A cleaning head tilts on its carrier by up to 4°. At that angle something on the head must meet the carrier's guide rod and end the motion. Two such parts work side by side on each head.

Datum: the tilt axis, at the head's centre line.
- Mounting face: the top of a track on the head, 18.6 mm above the axis, 40 mm wide. It spans 70.5 to 80 mm from the centre line and has M4 threads at 75.3 mm, 14 mm to each side of the axis.
- Guide rod: 12 mm across, upright at 58 mm from the centre line. It passes the track's inner side.
- The head also slides 10 mm along the rod and swivels 3° in the other plane. The heights given here are for the lower end of the slide; from there the head rises, track and all, while the tilt axis stays. Neither may be blocked.
- Stopping moment: 15 N m on the pair.
- The part must fit the left and the right track.
- Always wet. 160 a year.

A flat fork round the rod stops the tilt from the side, so the head can still slide along the rod, though as drawn it cannot rise at full tilt. It is cut by laser from 3 mm 304, which bears the wet and the rod's edge contact without a coating.

The slot's width sets the angle. The fork's top face is 21.6 mm above the axis, so 4° moves it by 1.5 mm to either side. With the rod's 12 mm that makes a slot of 15.05 mm. It ends 4.5 mm behind the rod, which leaves room for the swivel's 1.1 mm, or 1.7 mm with the head at the upper end of its slide.

The full 4° is there only at the lower end of the slide. 10 mm up, the top face is 31.6 mm above the axis, and the same slot ends the tilt at 2.75°. So a head at 4° cannot rise, and the part as drawn misses the brief. A slot of 16.45 mm would give 4° there, but 5.8° at the lower end, so no width alone will do.

What must change: each rod gets a stainless sleeve, glued on, that tapers from 16.8 mm across at 15 mm above the axis to 14 mm at 35 mm, which is 4° a side. The slot becomes 18.85 mm wide. At 4° the sleeve's flank lies along the head's slide, so the tilt ends at the same angle at every height and the head can still rise. Behind the sleeve 2.3 mm is left for the swivel's 1.1 mm, and 3 mm for the 1.7 mm at the upper end.

15 N m at 21.6 mm is 695 N, or about 350 on each fork. The rod meets a tine 10.5 mm from its root, where it is 12.5 mm wide: 46 MPa, and about twice that if one fork takes it all. Beside the wider slot a tine is 10.6 mm wide, which makes it 64 MPa, and again twice that on one fork; 304 bears that too.

The outline is 30 × 40 mm, as wide as the track, and even about the slot, so it fits both sides.

CAD program (build123d, mm):

```python
"""Nod stop. x runs along the tilt axis from the head's centre line; z = 0 is the track's top face, 18.6 above that axis."""

import math
from build123d import *

SHEET = 3.04
SLAB = 9.53
CLEAR = {3: 3.4, 3.5: 3.9, 4: 4.5, 4.2: 4.6, 5: 5.5, 6: 6.6, 8: 9, 12: 13}
ROD_X = 58
ROD_DIA = 12
YOKE = (140, 25.4, 12.7)
YOKE_D = 74
ROLLER_D = YOKE_D + YOKE[2] / 2
NOD = 4
ROLLER_DIA = 16
TRACK_X, TRACK_W, TRACK_SLOT, TRACK_END, TRACK_SCREW_U = YOKE[0] / 2 + 0.5, 40, ROLLER_DIA + 0.1, ROLLER_D + 4.5, 14
TRACK_TOP = TRACK_END + TRACK_SLOT / 2 + 6
FORK_X, FORK_GAP = ROD_X - 8, 2 * (TRACK_TOP + SHEET - ROLLER_D) * math.tan(math.radians(NOD)) + ROD_DIA / math.cos(math.radians(NOD))
UP = (Align.CENTER, Align.CENTER, Align.MIN)
CUT = Mode.SUBTRACT


def rod(d, z0, z1, mode=Mode.ADD):
    with Locations((0, 0, min(z0, z1))):
        Cylinder(d / 2, abs(z1 - z0), align=UP, mode=mode)


def holes(points, d, z0=-80, z1=80):
    with Locations(*points):
        rod(d, z0, z1, CUT)


TRACK_BOLTS = [(s * (TRACK_X + SLAB / 2), u) for s in (-1, 1) for u in (-TRACK_SCREW_U, TRACK_SCREW_U)]

root, end = TRACK_X - 2, TRACK_X + SLAB
with BuildPart() as fork:
    with BuildSketch() as outline:
        with Locations((FORK_X, 0)):
            Rectangle(end - FORK_X, TRACK_W, align=(Align.MIN, Align.CENTER))
            Rectangle(root - FORK_X, FORK_GAP, align=(Align.MIN, Align.CENTER), mode=CUT)
        fillet(outline.vertices(), 2)
    extrude(amount=SHEET)
    holes(TRACK_BOLTS[2:], CLEAR[4])

result = fork.part
```
